The latch lever of a drone's folding arm lies shut along a round carbon tube, 40 mm in diameter, and a second catch has to stop shocks and vibration from lifting it. Where the catch goes, the lever runs parallel to the tube and is straight for 12 mm; it is 12 mm wide and 5 mm thick, with its near face 22 mm from the tube's axis. Crews open and close it by finger several times a day, in sun, rain and pesticide mist, and 1,600 are needed a year.

Something that gives way to a finger but not to a shock can be a snap in an elastic material, without spring or pivot. This is a TPU ring with two lips.

The ring's bore is 39 mm, so it stretches 2.5 % onto the tube and grips it. Its outside is 44 mm across as moulded, but about 44.9 mm once on the tube, so the lever's near face comes to rest on it about 0.45 mm farther out than 22 mm. That turns the lever by only 0.3° about its pivot, 92 mm away, and the lips move out with the ring, so they still close over it. The lips are moulded 12.2 mm apart, and their barbs close in by 0.9 mm on each side. On the tube the lips spread to about 12.5 mm, which leaves 0.25 mm free on each side of the lever and about 0.65 mm of barb over each edge of its far face. Sloped tips let the lever push its way in. At 8 mm the ring stays within the lever's straight length.

It is moulded and parted at the middle of its width, so both halves draw along the tube's axis. The barbs then form no undercut and need no slides; 0.5° of draft each way is enough.

CAD program (CadQuery, mm):

```python
"""Lever keeper. The second catch: an elastic ring on the tube, whose two barbed lips close over the lever's tip."""

import math
import cadquery as cq

TUBE_D = 40
KEEPER_W = 8
KEEPER_R = 22
LEVER_TIP = (5, 12)
DRAFT = 0.5


def outline(points, z, inset=0):
    """The corners (x, y), listed counterclockwise, drawn in by inset and laid at z."""
    corners = [cq.Vector(x, y, z) for x, y in points]
    inward = [cq.Vector(0, 0, 1).cross(b - a).normalized() for a, b in zip(corners, corners[1:] + corners[:1])]
    return [c + (n + m) * (inset / (1 + n.dot(m))) for c, n, m in zip(corners, inward[-1:] + inward, inward)]


def face(corners):
    """A flat face through corners."""
    return cq.Face.makeFromWires(cq.Wire.makePolygon(corners, close=True))


def drafted(points, width, angle=DRAFT):
    """A solid about z = 0, width high, with walls that lean in toward both ends."""
    inset = width / 2 * math.tan(math.radians(angle))
    bottom = outline(points, -width / 2, inset)
    middle = outline(points, 0)
    top = outline(points, width / 2, inset)
    faces = [face(bottom), face(top)]
    for low, high in ((bottom, middle), (middle, top)):
        for i in range(len(points)):
            j = (i + 1) % len(points)
            faces.append(face([low[i], low[j], high[j], high[i]]))
    return cq.Workplane(obj=cq.Solid.makeSolid(cq.Shell.makeShell(faces)))


half, grip = LEVER_TIP[1] / 2 + 0.1, KEEPER_R + LEVER_TIP[0] + 0.1
lip = [(19.8, half), (grip, half), (grip + 0.5, half - 0.9), (grip + 1.2, half - 0.9), (grip + 3, half + 1), (grip + 3, half + 2.6), (19.2, half + 2.6)]

# the ring, drafted both ways from its middle
bore_r = 0.975 * TUBE_D / 2
lean = KEEPER_W / 2 * math.tan(math.radians(DRAFT))
ring = (
    cq.Workplane("XZ")
    .polyline([
        (bore_r + lean, -KEEPER_W / 2),
        (KEEPER_R - lean, -KEEPER_W / 2),
        (KEEPER_R, 0),
        (KEEPER_R - lean, KEEPER_W / 2),
        (bore_r + lean, KEEPER_W / 2),
        (bore_r, 0),
    ])
    .close()
    .revolve(360, (0, 0, 0), (0, 1, 0))
)

# the two barbed lips
barb = drafted(lip, KEEPER_W)
keeper = ring.union(barb).union(barb.mirror("XZ"))

result = keeper
```
